Where a motor's power lead enters, a plastic block covers a window in the aluminium frame. The joint must keep out dust and water jets, with some oil about. Datum: the frame's flat, origin at the block's middle, +y toward the lead.

- The block's rim is 37.6 × 23.4 outside. Its wall is about 1.7 wide at the short sides, 1.6 at the back and 3.0 at the front. The room inside stays open for the wiring.
- Two solid pads take the screws. In each a stop, 4.8 across, stands on the frame at (12, 6) and (-12, -6) and holds the rim 1.2 mm off the flat.
- The screws are sealed under their heads.
- The lead's soft bush stands on the seal at the front with a flat foot, 9.4 wide.
- The block's light plastic wall mustn't bow under the seal's force.
- 50,000 a year.

NBR stands oil and springs back. The narrow sides are little more than 1 mm wide, too thin to cut cleanly with a steel rule, so the gasket is pressed in a mould. That also allows a profile.

The profile is the main choice. A flat sheet squeezed over its whole width would push hard on a thin wall. Here the web is only 1.0 thick and stays loose in the 1.2 gap. A bead 1 mm wide runs round the edge and stands to 1.5. The stops halt the block at 1.2, so the bead is squeezed by 0.3 / 1.5, a fifth.

The bead keeps to the outer rim and runs unbroken past the front, where the bush's foot presses on it. The web spreads under the two screw pads, with 4.9 mm holes round the stops, and so places the gasket while the block goes on.

CAD program (FreeCAD, mm):

```python
"""Outlet gasket. Drawn at its free height; the block squeezes its bead by a fifth"""

import math
import FreeCAD as App
import Part
from FreeCAD import Vector

FLANGE = 60
MOULD_DRAFT = 1
OUTLET_H = 12.4
OUTLET_TOP_W = 29
OUTLET_SLOPE = 21
OUTLET_L = 23
OUTLET_WALL = 1.6
OUTLET_SCREW_X = 12
OUTLET_SCREW_Y = 6
OUTLET_POCKET = 6.6
OUTLET_STOP = 4.8
GASKET_T, GASKET_GAP, GASKET_WEB, GASKET_BEAD = 1.5, 1.2, 1, 1
BUSH_WALL = 3


def lean(height, angle):
    """How far a wall of that height leans at that angle."""
    return height * math.tan(math.radians(angle))


OUTLET_SCREWS = [(OUTLET_SCREW_X, OUTLET_SCREW_Y), (-OUTLET_SCREW_X, -OUTLET_SCREW_Y)]


def prism(points, direction):
    """A closed outline through the points, extruded."""
    return Part.Face(Part.makePolygon(points + points[:1])).extrude(direction)


def rounded_box(width, length, height, radius, z=0):
    """A box centred on the z axis, with its upright edges rounded."""
    box = Part.makeBox(width, length, height, Vector(-width / 2, -length / 2, z))
    upright = [e for e in box.Edges if abs(e.CenterOfMass.z - z - height / 2) < 1e-6]
    return box.makeFillet(radius, upright)


def outlet_wedge(wall, front_wall, bottom):
    """The outlet's outer shape, or with walls the room inside it."""
    top, half = OUTLET_H - wall, OUTLET_TOP_W / 2 - wall / math.cos(math.radians(OUTLET_SLOPE))
    side = [(half + lean(OUTLET_H - z, OUTLET_SLOPE), z) for z in (bottom, top)]
    end = [(OUTLET_L / 2 + lean(OUTLET_H - z, MOULD_DRAFT), z) for z in (bottom, top)]
    across = prism(
        [Vector(x, -OUTLET_L, z) for x, z in side] + [Vector(-x, -OUTLET_L, z) for x, z in reversed(side)],
        Vector(0, 2 * OUTLET_L, 0),
    )
    along = prism(
        [Vector(-FLANGE, y - front_wall, z) for y, z in end] + [Vector(-FLANGE, wall - y, z) for y, z in reversed(end)],
        Vector(2 * FLANGE, 0, 0),
    )
    wedge = across.common(along).removeSplitter().Solids[0]
    return wedge.makeFillet(0.5, [e for e in wedge.Edges if e.CenterOfMass.z > bottom + 0.1])


def outlet_pockets(width, height):
    """The two screw pockets, which open to the sloping sides."""
    pockets = []
    r = width / 2
    for x, y in OUTLET_SCREWS:
        outer = x + math.copysign(OUTLET_L, x)
        low, high = Vector(x, y - r, 0), Vector(x, y + r, 0)
        arc = Part.Arc(low, Vector(x - math.copysign(r, x), y, 0), high).toShape()
        sides = Part.makePolygon([high, Vector(outer, y + r, 0), Vector(outer, y - r, 0), low])
        pockets.append(Part.Face(Part.Wire([arc] + sides.Edges)).extrude(Vector(0, 0, height)))
    return pockets


width, length = OUTLET_TOP_W + 2 * lean(OUTLET_H - GASKET_GAP, OUTLET_SLOPE), OUTLET_L + 2 * lean(OUTLET_H, MOULD_DRAFT)

# The web fills the outlet's mouth around the room and its screw pockets
mouth = min(outlet_wedge(OUTLET_WALL, BUSH_WALL, 0).Faces, key=lambda f: f.CenterOfMass.z)
opening = mouth.extrude(Vector(0, 0, GASKET_WEB))
for pocket in outlet_pockets(OUTLET_POCKET + 2 * OUTLET_WALL - 0.6, GASKET_WEB):
    opening = opening.cut(pocket)
web = rounded_box(width, length, GASKET_WEB, 0.5).cut(opening)
for x, y in OUTLET_SCREWS:
    web = web.cut(Part.makeCylinder(OUTLET_STOP / 2 + 0.05, GASKET_WEB, Vector(x, y, 0)))

# The bead stands on the web's rim
bead_h = GASKET_T - GASKET_WEB
bead = rounded_box(width - 0.6, length - 0.6, bead_h, 1.3, GASKET_WEB).cut(
    rounded_box(width - 0.6 - 2 * GASKET_BEAD, length - 0.6 - 2 * GASKET_BEAD, bead_h, 0.3, GASKET_WEB)
)

result = web.fuse(bead).removeSplitter()
Part.show(result)
```
